The hollow column of a robot's base is open underneath. Please close it, and give the cable harness inside something to be anchored to.

Datum is the foot plane, z = 0 upward, on the column's axis. The casting has a recess of Ø120, 5.5 deep, with four M3 threads on Ø111 at 45° to the robot's front. The table lies at z = 0, and nothing may touch it. An angle bracket stands on the closing piece's inner face at z = 5.5; its foot has two M3 threads at x ±18, y -11. The harness is clamped to it 32.5 mm above that face. Allow a pull of 100 N there during service.

The space is dry, indoors, 0 to 40 °C. We build 1,200 robots a year, with one of these in each.

A flat disc does both jobs: it closes the column and carries the bracket. I laser-cut it from 3.42 mm S235 sheet with all its holes, and have it zinc plated.

The diameter is 119 mm, which leaves 0.5 mm all round in the recess. Four Ø3.4 holes match the casting's threads and two more the bracket's. All six screws go in from below, so bracket and disc are put together first and fitted as one.

The thickness has to work with the table. Button heads of M3 are 1.65 mm high: 5.5 - 3.42 - 1.65 leaves 0.43 mm of air under them. A pull of 100 N on the harness puts 3.25 N m into the disc. Over 100 mm of its width that is 17 MPa, so it stays flat.

The model, in CadQuery:

```python
"""Bottom plate. z = 0 is its underside, which lies 2.08 mm above the foot plane."""

import math
import cadquery as cq

SIDES = (1, -1)
CLEARANCE = {3: 3.4}


def ring(pcd, angles):
    """Spots on a bolt circle."""
    return [(pcd / 2 * math.cos(math.radians(a)), pcd / 2 * math.sin(math.radians(a))) for a in angles]


def spaced(count, start=0):
    return [start + k * 360 / count for k in range(count)]


BOTTOM_PLATE = dict(d=119, t=3.42, spots=ring(111, spaced(4, 45)))
BRACKET = dict(spots=[(side * 18, -11) for side in SIDES])

plate = (
    cq.Workplane("XY")
    .circle(BOTTOM_PLATE["d"] / 2)
    .pushPoints(BOTTOM_PLATE["spots"] + BRACKET["spots"])
    .circle(CLEARANCE[3] / 2)
    .extrude(BOTTOM_PLATE["t"])
)

result = plate
```
